The camera of an underwater robot looks out through this window. It tilts 45 degrees up and down about a point on the housing's front face, and its outermost edge sweeps a radius of 38.3 about that point, which is the datum.

- The housing's face has a 79 opening, with its edge broken to 80, and a seal groove from 91.2 to 96.8 across.
- A retaining ring goes over the window from the front. It has a 91 opening, and a recess 100.3 across and 6 deep toward the housing.
- Outside pressure is 30 bar.
- The picture must not shift or distort as the camera tilts.
- Fresh and salt water, sunlight on deck.

We need 40 a year.

A flat window would bend the picture more and more as the camera tilts. A half sphere round the tilt point looks the same at every angle, so I centre it there.

The inside radius is 40, which clears the camera by 1.7. The outside is 45, half a millimetre inside the ring's opening. The wall is thus 5 thick. It stands between 80 and 90 across, wholly on the housing's face, and bears 3 × 45² / (45² − 40²) = 14 MPa there. An ideal acrylic sphere of this size buckles at about 50 MPa; even a fifth of that is three times the working pressure.

A rim, 100 across and 6 thick, covers the seal groove and fills the ring's recess. No screw touches the acrylic, so no hole can start a crack. A sharp corner where the rim's front meets the sphere still could, so I give it a radius of 0.5; that ends at 90.1 across, clear of the ring's 91 opening.

It is cut from cast acrylic rod, the hollow first while the blank is stiff, then the outside, and both are polished. Last it is annealed at about 80 °C and cooled slowly, or the stresses left by cutting and polishing would craze it. For 40 a year, that needs no forming tool.

The part in build123d (millimetres):

```python
"""Dome. Its centre is the origin, where the camera pivots."""

from build123d import *

DOME_R = 45
DOME_WALL = 5
DOME_RIM_D = 100
DOME_RIM_T = 6
DOME_ROOT_R = 0.5

with BuildPart() as dome:
    with BuildSketch(Plane.XZ) as half:
        Circle(DOME_R)
        Rectangle(DOME_RIM_D / 2, DOME_RIM_T, align=(Align.MIN, Align.MIN))
        Circle(DOME_R - DOME_WALL, mode=Mode.SUBTRACT)
        Rectangle(DOME_RIM_D, DOME_RIM_D, align=(Align.MIN, Align.MIN), mode=Mode.INTERSECT)
        fillet(half.vertices().group_by(Axis.Y)[1].sort_by(Axis.X)[0], DOME_ROOT_R)  # where the rim's front meets the sphere
    revolve(axis=Axis.Z)

result = dome.part
```
